When staff lift a parcel box under the drone, its rear wall must find its place without aiming. Two guides at the tail do this; design one that serves on both sides.

Heights are from the ground, radii from the vertical axis of the round tail. The tail's plastic wall has a 67 mm radius at 325 mm height and narrows downward by 2°. It is upright down to 290 mm and can be reached from inside. Each guide stands on it at 41° from the crosswise direction. The box's flat rear wall runs crosswise, 48 mm behind the axis, with its rim at 260 mm. It comes straight up and may start 10 mm too far back.

Once in place, the box may push back with 25 N on one guide. Outdoors, −20 to 50 °C, 800 a year.

Ten millimetres of error have to be taken up before the box's rim reaches 260 mm. The guide is a flat finger, 6 mm thick, that hangs from the tail and slants outward at its tip. The slant runs from 238 to 257 mm height and catches a wall about 13 mm too far back. Above it the edge is upright and leaves the box 1.6 mm of play.

It is sintered in PA12: tough, and without a mould for 800 pieces. The root is hollowed to the tail's cone so that it sits flat, and two 2.4 mm pilot holes take tapping screws from inside.

A 25 N push near the rim acts up to 35 mm below the root, partly sideways. The 9 × 6 mm section there sees about 19 MPa, which PA12 bears. A slot below saves material and leaves two limbs of about 4.5 mm. The profile is symmetrical about its mid-plane, so one part fits both sides.

The part in build123d (millimetres):

```python
"""Box guide. x is the radius from the tail's axis and z the height from the ground; its root is hollowed to the tail."""

import math
from build123d import *

ARM_Z = 325
PILOT = 2.4
TAIL_R = 67
HULL_Z = 276
FINGER_T = 6
FINGER_SCREWS = (296, 304)
FINGER, FINGER_SLOT = [(64, 308), (84, 308), (101, 241), (97, 238), (79, 257), (79, 292), (64, 292)], [(83.5, 284), (85.5, 284), (93.5, 251), (92, 250), (83.5, 259)]


def tan(degrees):
    return math.tan(math.radians(degrees))


def peg(d, z0, z1, draft=0.0, at=(0, 0)):
    """A round of diameter d at z0 that narrows by its draft toward z1."""
    plane, length = Plane((*at, z0), z_dir=(0, 0, 1 if z1 > z0 else -1)), abs(z1 - z0)
    return Solid.make_cone(d / 2, d / 2 - length * tan(draft), length, plane) if draft else Solid.make_cylinder(d / 2, length, plane)


def rod(d, a, b):
    return Solid.make_cylinder(d / 2, (Vector(b) - Vector(a)).length, Plane(a, z_dir=Vector(b) - Vector(a)))


with BuildPart() as finger:
    with BuildSketch(Plane.XZ):
        Polygon(*FINGER[::-1], align=None)
        Polygon(*FINGER_SLOT[::-1], align=None, mode=Mode.SUBTRACT)
    extrude(amount=FINGER_T / 2, both=True)
    add(peg(2 * TAIL_R, ARM_Z, HULL_Z, 2), mode=Mode.SUBTRACT)
    add([rod(PILOT, (TAIL_R - 4, 0, z), (TAIL_R + 9, 0, z)) for z in FINGER_SCREWS], mode=Mode.SUBTRACT)

result = finger.part
```
